A tracked-out field hides stumps, and the battery of this 800 kg (laden) ground drone hangs low. Two crossbars lie under it. Each bar needs an upright at both ends to pass a blow from below into the frame.

- Above: a steel frame rail 40 mm wide, centred 278 mm from the vehicle's centreline, underside 356 mm above the ground.
- Below: a steel crossbar 40 mm wide, top 232 mm above the ground, ending 296 mm from the centreline.
- Load: the whole machine resting on one bar, so 3.9 kN for each upright, with shocks of several times that.
- Room: a floor pan's side stands 298 mm from the centreline, and a brake cable passes 246 mm from it.
- Wet and muddy; 80 a year.

The gap between bar and rail is 356 - 232 = 124 mm, so that is the length, with both ends cut square. I take 40 x 40 x 2 mm tube in S355. It is as wide as the bar, so two of its walls stand over the bar's side walls and the load passes straight through them.

The section is about 300 mm², so 3.9 kN makes only 13 MPa, and a fivefold shock 65 MPa. At three times as long as it is wide, it won't buckle. Set flush with the bar's end it fills 256 to 296 mm from the centreline, clear of both pan and cable. The rail covers 258 to 298 mm, so the post's inner wall has nothing above it. There the load goes through the two walls that cross the rail, which meet its flat underside with about 120 mm². That makes 32 MPa, and 160 MPa in the fivefold shock, still under half of the steel's 355 MPa yield.

A saw cut is all it needs before it is welded in and painted with the frame. A folded bracket would need more work and give an open section.

CAD program (build123d, mm):

```python
"""Guard post, drawn lying down: x runs up from the crossbar's top, where x = 0, to the rail."""

import math
from collections import namedtuple
from build123d import *

Section = namedtuple("Section", "w h wall r")
RAIL = Section(40, 60, 3, 4.5)
CROSS = Section(40, 40, 2, 3)
SKIN = 2
FRAME_Z = 386
FRAME_UNDER = FRAME_Z - RAIL.h / 2
REAR_BELLY = 190


def polar(radius, angle, about=(0, 0)):
    return about[0] + radius * math.cos(math.radians(angle)), about[1] + radius * math.sin(math.radians(angle))


Run = namedtuple("Run", "a b start end")  # a tube's centre line and its two mitres
GUARD_TOP = REAR_BELLY + SKIN + CROSS.h


def tube(section, run):
    """A length of hollow section along x, mitred as its run says."""
    length = math.dist(run.a, run.b)
    with BuildPart() as piece:
        with BuildSketch(Plane.YZ.offset(-section.w)):
            RectangleRounded(section.w, section.h, section.r)
            RectangleRounded(section.w - 2 * section.wall, section.h - 2 * section.wall, section.r - section.wall, mode=Mode.SUBTRACT)
        extrude(amount=length + 2 * section.w)
        split(bisect_by=Plane((0, 0, 0), z_dir=(*polar(1, -run.start), 0)), keep=Keep.TOP)
        split(bisect_by=Plane((length, 0, 0), z_dir=(*polar(1, -run.end), 0)), keep=Keep.BOTTOM)
    return piece.part


section = CROSS
length = FRAME_UNDER - GUARD_TOP

result = tube(section, Run((0, 0), (length, 0), 0, 0))
```
